Cooling water reaches a welding cap through a thin tube inside a bent copper shank. This part holds the tube's rear end in the electrode holder and feeds it. Distances are from the holder's front face, along the shank's axis.

- The shank's bore, 6.35 mm, ends at 42 mm. Water returning round the tube leaves it there.
- A chamber, 14 mm across, runs from 42 to 60 mm and takes the return.
- Behind it, a 9 mm reamed hole from 60 to 68 mm brings the feed. Feed and return must not mix.
- Tube: PTFE, 4 mm outside, 3 mm inside. The fitter pushes it in blind, from the cap's end, through the shank's bend.
- Water: 4 bar, about 4 l/min.

Every gun has two: 400 a year.

The fitter can't see the tube's end, so the ferrule has to catch it. Its front is a funnel 8 mm wide, wider than the shank's bore, standing 3 mm behind that bore. The tube can't miss it, and the gap of 3 mm lets the return water out into the chamber.

The funnel narrows to 3.8 mm, which grips the 4 mm tube over about 12 mm without a clip. The tube stops at a shoulder 14 mm in, so the fitter feels when it is home. From there the bore is 3 mm, the tube's own. The grip squeezes the tube to a bore of about 2.8 mm, so the flow meets a step of about 0.1 mm all round, which costs it little.

The part is 23 mm long. Its last 8 mm are pressed into the reamed hole at 9.04 mm diameter, which parts feed from return. Along the chamber, 2.5 mm stay free all round.

I turn it from C360 brass, which cuts cleanly, stands up to water and goes well with copper. Small chamfers start the press fit.

CAD program (FreeCAD, mm):

```python
"""Tube ferrule.

z = 0 is the funnel's mouth, 45 mm behind the holder's front face; z runs on rearward along the shank's axis.
"""

import FreeCAD as App
import Part
from FreeCAD import Vector

LEAD = 0.4

SHANK_IN = 42
CHAMBER_X = 60
FEED_D = 9
TUBE_BORE = 3
FERRULE_X = SHANK_IN + 3
FERRULE_SEAT = 8
FERRULE_FUNNEL, FERRULE_BORE, FERRULE_GRIP = 8, 3.8, 14  # the tube is pushed home to the shoulder and then cut off at the shank's cone
FERRULE_L = CHAMBER_X + FERRULE_SEAT - FERRULE_X


def spun(*profile):
    """A solid of revolution about z from a profile of (radius, z)."""
    points = [Vector(r, 0, z) for r, z in profile]
    face = Part.Face(Part.makePolygon(points + points[:1]))
    return face.revolve(Vector(0, 0, 0), Vector(0, 0, 1), 360)


r, bore, grip = (FEED_D + 0.04) / 2, TUBE_BORE / 2, FERRULE_BORE / 2

result = spun(
    # funnel and grip
    (bore, FERRULE_GRIP),
    (grip, FERRULE_GRIP),
    (grip, (FERRULE_FUNNEL - FERRULE_BORE) / 2),
    (FERRULE_FUNNEL / 2, 0),
    # outside, with a lead-in on its outer edges
    (r - LEAD, 0),
    (r, LEAD),
    (r, FERRULE_L - LEAD),
    (r - LEAD, FERRULE_L),
    (bore, FERRULE_L),
)
Part.show(result)
```
